- A gear puller hangs each of its three jaws from a central yoke by two of these links, one on either side.
- Pivots: two parallel 8 mm bolts, 46.5 mm apart.
- Inner face: lies flat against a 12 mm thick lug at one end and a 12 mm thick jaw eye at the other. It must slide on both as the arm is set by hand.
- Outer face: takes a bolt head or nut, 13 mm across flats. On the nut side the bolt's plain shank stops 1 mm short of this face.
- Load: 8.8 kN of tension shared by the pair.
- Both links of a pair must match, or one takes more than its half.
- Damp, gritty workshops.
- 120,000 a year.

Bearing on the bolt decides more here than tension does. I make the strap 2.5 mm thick, and on the nut side only 1.5 mm of that rests on plain shank: 4,400 N / (8 × 1.5 mm²) = 367 MPa. That is about the yield of untreated C45, so the strip is hardened and tempered after blanking. Across a hole, a width of 17.5 mm leaves 22.75 mm², and the tension is a mild 193 MPa.

At 120,000 a year a press die is the obvious route. It asks for one thickness, round ends and enough metal round the holes; 4.55 mm is 1.8 thicknesses. Both holes are pierced in one stroke, so the spacing repeats and pairs share the load. They are 8.4 mm, which gives the bolts 0.4 mm of play. Blanking rolls one outer edge by about 0.4 mm and leaves a burr on the opposite one, on the inner face. The straps are tumbled before hardening to take off all burrs, so that this face lies flat and slides. Zinc plating, then baking, protects the hardened strip.

CAD program (OpenSCAD, mm):

```openscad
// Strap.

$fn = 96;

PIVOT_HOLE = 8.4;  // ISO 273 fine, clear of the radius under the head; no bush
STRAP_PITCH = 46.5;
STRAP_WIDTH = 17.5;
STRAP_T = 2.5;
DIE_ROLL = 0.4;

eps = 0.01;

// Round end of the strap, with the die roll on its top edge
module strap_end() {
    r = STRAP_WIDTH / 2;
    rotate_extrude()
        polygon(concat(
            [[0, 0], [r, 0]],
            [for (a = [0 : 7.5 : 90])
                [r - DIE_ROLL + DIE_ROLL * cos(a),
                 STRAP_T - DIE_ROLL + DIE_ROLL * sin(a)]],
            [[0, STRAP_T]]
        ));
}

module strap() {
    hull()
        for (x = [-STRAP_PITCH / 2, STRAP_PITCH / 2])
            translate([x, 0, 0])
                strap_end();
}

module holes() {
    for (x = [-STRAP_PITCH / 2, STRAP_PITCH / 2])
        translate([x, 0, -eps])
            cylinder(d = PIVOT_HOLE, h = STRAP_T + 2 * eps);
}

difference() {
    strap();
    holes();
}
```
